- Joins two track wheels, one on each side of a carrier, and turns with them.
- Datum: middle of the carrier.
- Two 6002 bearings (15 × 32 × 9) sit in the carrier, outer faces 15 mm from the middle. Their inner rings turn with the axle and must stay 12 mm apart.
- Each wheel has a 15 mm bore from 15 to 39 mm out. Its hub bears on the inner ring. It must slide on by hand.
- Beyond each wheel a cap, 11 thick, lies on the wheel's face and takes one central M6 × 25 screw.
- Load: 3.3 kN from the tight belt, half on each wheel, 41 mm from the middle, plus knocks from steps.
- Wet and gritty.
- 160 a year.

Because the axle turns under a fixed load, every revolution reverses the bending. At the bearing's middle it is 1650 N × 30.5 mm = 50 Nm, which gives 152 MPa on 15 mm. Mild steel endures some 180, too little for the corners beside the collar, so I take 42CrMo4, turned from bar and zinc plated.

The collar between the bearings is 19 mm across and 12 long. It touches only the inner rings and sets their spacing.

The bending stays at 50 Nm all the way between the bearings, so the corners where the collar meets the bearing seats carry it in full, and sharp ones could crack. Each has a radius of 0.3 mm, the most that the 6002's ring clears. Even then the stress there peaks at about 2.3 × 152 = 350 MPa. Hardened and tempered 42CrMo4 endures some 450, so the bar is bought in that state. Hydrogen from the plating bath can make steel this strong brittle, so the axle is baked straight after plating.

The bearing seats are 15.01 mm, a light press. The wheel seats are 14.98, so wheels come off without a puller.

Each end stops 0.5 mm short of the wheel's face. The cap therefore presses the wheel against the bearing ring and not against the axle. The M6 threads are 16 deep, of which the screw uses 13.5, and end well outside the stressed section.

The part in OpenSCAD (millimetres):

```openscad
// Wheel axle, of hardened and tempered 42CrMo4, baked after zinc plating.

$fn = 96;
eps = 0.01;

PITCH = 1;  // thread pitch of M6
BEARING_WIDTH = 9;  // 6002
RUN = 0.04;
LEAD_IN = 0.5;
JOURNAL_FIT = 0.01;
ROCKER_HALF = 15;
WHEEL_WEB = 39;

AXLE_COLLAR = ROCKER_HALF - BEARING_WIDTH;
SEAT_CORNER = 0.3;  // radius between seat and collar, the most that the 6002's ring clears

end = WHEEL_WEB - 0.5;
collar_r = 19 / 2;
seat_r = (15 + JOURNAL_FIT) / 2;
run_r = (15 - RUN / 2) / 2;

// A hole down from z = 0.
module drilled(diameter, depth) {
    translate([0, 0, -depth])
        cylinder(d = diameter, h = depth + eps);
}

// A blind thread, drilled two pitches deeper.
module tapped(size, depth) {
    drilled(size, depth);
    drilled(size - PITCH, depth + 2 * PITCH);
}

// Upper half of the profile (radius, z), from the collar to the end
half_profile = concat(
    [[collar_r, AXLE_COLLAR]],
    // The corners beside the collar carry the full bending
    [for (a = [270 : -7.5 : 180])
        [seat_r + SEAT_CORNER + SEAT_CORNER * cos(a),
         AXLE_COLLAR + SEAT_CORNER + SEAT_CORNER * sin(a)]],
    [
        [seat_r, ROCKER_HALF],
        [run_r, ROCKER_HALF],
        [run_r, end - LEAD_IN],
        [run_r - LEAD_IN, end],
        [0, end]
    ]
);

module axle() {
    difference() {
        rotate_extrude()
            polygon(concat(
                half_profile,
                [for (i = [len(half_profile) - 1 : -1 : 0])
                    [half_profile[i][0], -half_profile[i][1]]]
            ));

        for (side = [0, 1])
            mirror([0, 0, side])
                translate([0, 0, end])
                    tapped(6, 16);
    }
}

axle();
```
